Under the deck of an underwater vehicle hangs a round sensor pod, 38 mm across and about 0.2 kg, and a mount is needed between the two, 30 a year. Taking the pod's axis and the line of two deck holes as datum, the deck's underside is 26 mm above the axis, the holes are 4.5 mm wide and 25 mm to either side, and between them the deck has an opening 32 mm wide. A steel band, 9 mm wide and 0.6 mm thick, goes round pod and mount with its middle 18 mm ahead of the holes; the pod's 46 mm flange begins 24 mm ahead. Hard lifts bring the load to 6 N, in salt water, and the pod's compass must not be disturbed.

With 6 N to carry, shape matters more than strength. Sintered PA12 gives the hollow seat and the tongue in one piece, does not rust and leaves the compass alone.

A bar of 64 x 16 x 8 mm bridges the deck's opening and is held by an M4 bolt at each end. The bolts are far enough out for their nuts to clear the pod's side.

From the bar a tongue 12 mm wide runs forward to 23 mm ahead of the holes. That takes the whole width of the band, which ends at 22.5 mm, and stops 1 mm short of the pod's flange. The band goes over the tongue and draws the pod up against it. The tongue is 6 mm thick over the pod's crown.

The undersides of bar and tongue are hollowed to the pod's 19 mm radius, so the pod lies in a seat and cannot rock sideways.

CAD program (CadQuery, mm):

```python
"""Pod bracket. A bar under the deck, and a tongue for the band; y is up from the pod's axis."""

import cadquery as cq

CLEAR = {2: 2.4, 2.5: 2.9, 3: 3.4, 4: 4.5, 5: 5.5, 6: 6.6}
SIDES = (1, -1)  # port, starboard
UPPER_Z = 263
POD_Z = 237
POD_D = 38
POD_BOLT = (25, -154)
POD_BAR = (64, 16, 8)
POD_TONGUE = (12, 23, 6)

top = UPPER_Z - POD_Z
bar = (
    cq.Workplane("XZ", origin=(0, top, 0))
    .rect(POD_BAR[0], POD_BAR[1])
    .extrude(POD_BAR[2])
    .edges("|Y")
    .fillet(2)
)
tongue = (
    cq.Workplane("XY")
    .box(POD_TONGUE[0], POD_TONGUE[2] + 2, POD_TONGUE[1] + POD_BAR[1] / 2, centered=(True, False, False))
    .translate((0, POD_D / 2 - 2, -POD_BAR[1] / 2))
)
pod = cq.Workplane("XY").circle(POD_D / 2).extrude(2 * POD_TONGUE[1], both=True)
bolts = (
    cq.Workplane("XZ", origin=(0, top, 0))
    .pushPoints([(s * POD_BOLT[0], 0) for s in SIDES])
    .circle(CLEAR[4] / 2)
    .extrude(POD_BAR[2])
)
bracket = bar.union(tongue).cut(pod).cut(bolts)

result = bracket
```
